- Supports one side of a nodding robot head, opposite its servo.
- Datum: outer face of the head's sheet-metal cheek, on the nod axis; inward is negative.
- Cheek: 2 mm thick, with an M5 clinch nut whose thread ends at -4.
- Bearing: 624, 4 mm bore, from -6 to -11, fixed in the neck. The servo alone locates the head sideways, so this side must slide at least 1 mm each way.
- The neck's rim lies 7 mm below the axis, between +6 and +10. A screwdriver must reach the piece from outside the rim.
- The outer end is in view and should look like a neat white peg.
- Worst load: 100 N across the axis.
- Indoors, touched by visitors. 20 a year.

One turned piece does three jobs: peg, thread and journal. Stainless steel 303 turns well and will not rust where hands touch it.

The journal is 12 µm under 4 mm and runs to 13 mm inside the cheek. The M5 thread ends at 4.5 mm and the bearing starts at 6 mm, so the head can slide 1.5 mm inward. The plain journal gives as much the other way. With 100 N at the bearing's middle, 4 mm from the thread's end, the journal bends to about 64 MPa.

A 10 mm collar, 1.5 mm thick, seats on the cheek. The peg is 7 mm across, which clears the neck's rim by 3.5 mm, and 18 mm long, so it ends outside the rim. Its end is rounded and has a 1 mm slot for the screwdriver. White powder coat covers the visible part; thread and journal are masked.

The model, in FreeCAD:

```python
"""Idler axle."""

import FreeCAD as App
import Part
from FreeCAD import Vector

SHEET_T = 2
BEARING_624 = (4, 13, 5, 6.9)
LEAD_IN = 0.5  # chamfer on turned ends and seats
JOURNAL_UNDER = 0.012  # the journals slide into their bearings (g6)
HORN_TOP = 17
PIVOT_D, PIVOT_END, PIVOT_EDGE = 7, 62, 1
DRIVER_SLOT_W, DRIVER_SLOT_DEEP = 1, 1.2
YOKE_X = 25
AXLE_COLLAR_D, AXLE_COLLAR_T, AXLE_THREAD_D, AXLE_THREAD, AXLE_L = 10, 1.5, 5, 4.5, 13  # its journal floats 1.5 each way in the bearing
CHEEK_X = YOKE_X + HORN_TOP
PIVOT_L = PIVOT_END - CHEEK_X - SHEET_T

pivot = Part.makeCylinder(PIVOT_D / 2, PIVOT_L)
pivot = pivot.makeFillet(PIVOT_EDGE, [e for e in pivot.Edges if abs(e.CenterOfMass.z - PIVOT_L) < 1e-4])
collar = Part.makeCylinder(AXLE_COLLAR_D / 2, AXLE_COLLAR_T)
thread = Part.makeCylinder(AXLE_THREAD_D / 2, AXLE_THREAD, Vector(0, 0, -AXLE_THREAD))  # M5
journal = Part.makeCylinder((BEARING_624[0] - JOURNAL_UNDER) / 2, AXLE_L, Vector(0, 0, -AXLE_L))
journal = journal.makeChamfer(LEAD_IN, [e for e in journal.Edges if abs(e.CenterOfMass.z + AXLE_L) < 1e-4])
axle = pivot.multiFuse([collar, thread, journal]).removeSplitter()

slot = Part.makeBox(
    AXLE_COLLAR_D, DRIVER_SLOT_W, DRIVER_SLOT_DEEP + 1,
    Vector(-AXLE_COLLAR_D / 2, -DRIVER_SLOT_W / 2, PIVOT_L - DRIVER_SLOT_DEEP),
)
axle = axle.cut(slot)

result = axle
Part.show(result)
```
